A handle on the side of our plate shear sets the blade gap, and the setting must hold while the machine cuts. We want a hand lock, no spanners, that draws the handle's hub along its shaft against a fixed bearing face. The datum is the floor of a recess in the hub's outer end, 46 mm across and 14 mm deep. The hub's bore is 35 mm, and its keyway reaches 21.4 mm from the axis. The shaft ends 3 mm below that floor and has an M12 thread 28 mm deep. A round lever, 10 mm thick, will be pressed into your part; it reaches 95 mm from the axis and swings 60° over the hub's rim. The hub's two spokes stand opposite each other and lean outward, into the lever's path from 70 mm off the axis. Seen from outside, the tightened lever must stand about 85° clockwise of a spoke, so that it stops 25° short of it when swung back. Reckon with 80 N at its end, an estimate still to be tested. One per machine, 60 a year.

Turning the lever tightens an M12 screw with 80 N × 0.095 m = 7.6 N m. Swinging it back 60° frees the hub by 1.75 × 60/360 = 0.29 mm, which is enough for a face that only has to lose its grip. The part is turned from C45 in one piece. Its flange is 44 mm across, 1 mm clear of the recess all round, and bears beyond the keyway's 21.4 mm. The stud is 26 mm long; 3 mm bridge the gap to the shaft and 23 mm enter it, short of the thread's end. An undercut 3.5 mm wide behind the flange lets it seat flat. The lever's hole, drilled at fitting, is centred 20 mm up, so the lever's underside passes 1 mm above the hub's rim. The 34 mm body gives the press fit its length.

Where the lever stands when the screw comes tight depends on where the threads start. With its hole drilled beforehand, a spoke could stop the lever before the hub is gripped, or leave it less than 60° to swing back. So the screw is made without the hole: tighten each one to 7.6 N m on its own machine, in its own hub, shaft and bearing, with a strap wrench on the body, mark the lever's direction 85° clockwise of a spoke, and only then drill the hole through the body, ream it to 10 H7 and press the lever in. The spokes must be out of the hub when the screw goes back, since the lever can't pass them in its last four turns; screw them in afterwards.

CAD program (FreeCAD, mm):

```python
"""Lock screw. It draws the hub onto the bearing's flange, and so holds the gap."""

import FreeCAD as App
import Part
from FreeCAD import Vector

Z = Vector(0, 0, 1)
LOCK_STUD = 26
LOCK_D = 34
LOCK_H = 29
PITCH = {3: 0.5, 4: 0.7, 5: 0.8, 6: 1, 8: 1.25, 10: 1.5, 12: 1.75, 16: 2, 20: 2.5}


def turned(points):
    """Revolves a half section (radius, height) about z."""
    spots = [Vector(r, 0, z) for r, z in points]
    face = Part.Face(Part.makePolygon(spots + spots[:1]))
    return face.revolve(Vector(0, 0, 0), Z, 360)


def relief(thread, pitch, shoulder, way):
    """A thread's relief at a shoulder, two pitches wide: its floor's diameter, and its two flanks."""
    return round(thread - 1.5 * pitch, 1), sorted((shoulder, shoulder + way * 2 * pitch))


floor, (start, end) = relief(12, PITCH[12], 0, -1)
screw = turned([
    (0, -LOCK_STUD),
    (4.8, -LOCK_STUD),
    (6, 1.2 - LOCK_STUD),
    (6, start),
    (floor / 2, start),
    (floor / 2, end),
    (LOCK_D / 2 + 5, 0),
    (LOCK_D / 2 + 5, 5),
    (LOCK_D / 2, 5),
    (LOCK_D / 2, LOCK_H - 2),
    (LOCK_D / 2 - 2, LOCK_H),
    (0, LOCK_H),
])
# The lever's hole, 10 H7 through the body at a height of 20, is drilled at fitting, where the tightened screw was marked
result = screw
Part.show(result)
```
